- Last safeguard of a pressure cooker: it pops out of the lid when the steam vent is blocked.
- It sits in a silicone seat of 50 Shore A. Heights from the lid's outer face:
  - a recess 12.5 mm across, from 4 mm down to its floor at 2.5 mm;
  - a 6 mm throat from the floor down to 0;
  - a 9.6 mm bore below. The lip round the throat hangs into it, and its underside rises outward at 30°.
- Must stay in at 80 kPa and leave between 120 and 240 kPa, whether greasy or dry.
- The cook pushes it back by thumb, wetted, and should notice if it hasn't caught.
- Easy to see on the lid.
- Steam at 117 °C, up to about 140 °C before it goes.
- One per cooker: 200,000 a year, and spares.

The seat offers a hook, so the plug gets a barb to match. Under the stem is an 8.5 mm bead whose upper side rises outward at 30°. Steam lifts the plug and locks it behind the lip. To leave, the bead must fold down and the lip roll up, so grease hardly counts. I expect release at about 180 kPa, to be confirmed by blow-out tests.

The 6.4 mm stem fills the 6 mm throat and seals it. It is 3 mm long, 0.5 mm more than the throat, so the barb can spring clear as the plug is thumbed in. If it hasn't caught, the plug springs back out, which the cook sees. Below the bead the plug tapers to 4.4 mm, to start it in the throat.

The head, 11.5 mm across, rests on the recess's floor and stands 2 mm proud of the seat. It is red, so that it shows on the lid.

Silicone of 50 Shore A bears the heat and matches the seat. It is transfer moulded, parted under the head, and the bead strips out.

The model, in CadQuery:

```python
"""Safety plug."""

from math import radians, sqrt, tan
import cadquery as cq

PLUG_D = 11.5
PLUG_TOP = 6
SEAT_FLOOR = 2.5
THROAT_L = 2.5
PLUG_STEM = 6.4
BEAD_D = 8.5
BEAD_LAND = 0.8
PLUG_FOOT = -2.3
BARB_ANGLE, BARB_R, BARB_PLAY = 30, 0.25, 0.5  # of lip and bead alike; the play lets them spring clear as the wetted plug is thumbed in

stem, bead, root = PLUG_STEM / 2, BEAD_D / 2, SEAT_FLOOR - THROAT_L - BARB_PLAY
crest = root + (bead - stem) * tan(radians(BARB_ANGLE))
crown_r = ((PLUG_D / 2) ** 2 + 1) / 2  # level at the axis, 1 lower at the rim
crown_mid = (PLUG_D / 4, PLUG_TOP - crown_r + sqrt(crown_r**2 - (PLUG_D / 4) ** 2))

plug = (
    cq.Workplane("XZ")
    .moveTo(0, PLUG_TOP)
    .threePointArc(crown_mid, (PLUG_D / 2, PLUG_TOP - 1))
    .lineTo(PLUG_D / 2, SEAT_FLOOR)
    .lineTo(stem, SEAT_FLOOR)
    .lineTo(stem, root)
    .lineTo(bead, crest)
    .lineTo(bead, crest - BEAD_LAND)
    .lineTo(stem - 1, PLUG_FOOT)
    .lineTo(0, PLUG_FOOT)
    .close()
    .revolve(360, (0, 0, 0), (0, 1, 0))
)
plug = plug.edges(cq.selectors.NearestToPointSelector((0, 0, PLUG_TOP - 1))).fillet(1)
plug = plug.edges(cq.selectors.NearestToPointSelector((0, 0, crest))).fillet(BARB_R)

result = plug
```
